- Insulates neighbouring phases of a 460 V motor winding from each other, where their inner end turns meet outside the stator core.
- Datum: the core's end face, and the shaft's axis for radii.
- End turns: from 51.2 to 60.75 mm radius, reaching 28 mm from the core. At one end of the core, leads are laid flat on their back.
- A sheet of phase paper lies outside them. Its inner face is at 65 mm radius for the first 3 mm from the core, then slopes in to 60.75 mm at 7.9 mm.
- The rotor, 48.65 mm in radius, slides through the middle during assembly and turns there.
- The part is pushed in from the bore between finished coils, then varnished with them.
- Winding heat: insulation class F, 155 °C.
- Three places at each end of the core: 12,000 a year.

The coils of two phases press against each other here, so the leaf has to cover the whole face between them and still slip in after winding.

- **Thickness:** 0.25 mm. The peak between phases is 460 × 1.41 = 650 V, or 2.6 kV/mm, and the leaf takes little room from the coils.
- **Outer edge:** it follows the phase paper, out to 65 mm radius beside the core and then in to 60.75 mm. No gap is left where the coils leave their slots.
- **Inner edge:** at 49.75 mm radius. It stands 1.45 mm proud of the coils, so that wires cannot touch round it, and stays 1.1 mm clear of the rotor.
- **Length:** 28 mm, flush with the coils' back, so that leads can lie there. The free corner is rounded to 4 mm.

Aramid paper stands class F heat and soaks up the varnish that fixes it. It is cut flat with a steel-rule die.

The part in CadQuery (millimetres):

```python
"""Inner separator."""

import cadquery as cq

SLOT_TOP = (50, 2.5)
SLOT_BOTTOM = (65, 3.8)
LINER_T = 0.25
LINER_OUT = 3
COIL_NECK_L = 8
COIL_END_L = 28
COIL_TIERS = [(61, 71), (51.2, 61 - LINER_T)]  # radii of the outer and the inner end turns

between = COIL_TIERS[1][1]
INNER_SEPARATOR = [
    (0, SLOT_BOTTOM[0] + 0.05),
    (LINER_OUT, SLOT_BOTTOM[0] + 0.05),
    (COIL_NECK_L - 0.1, between),
    (COIL_END_L, between),
    (COIL_END_L, SLOT_TOP[0] - LINER_T),
    (0, SLOT_TOP[0] - LINER_T),
]

leaf = (
    cq.Workplane("XY")
    .polyline(INNER_SEPARATOR)
    .close()
    .extrude(LINER_T / 2, both=True)
    .edges("|Z")
    .edges(">X")
    .edges("<Y")
    .fillet(4)
)

result = leaf
```
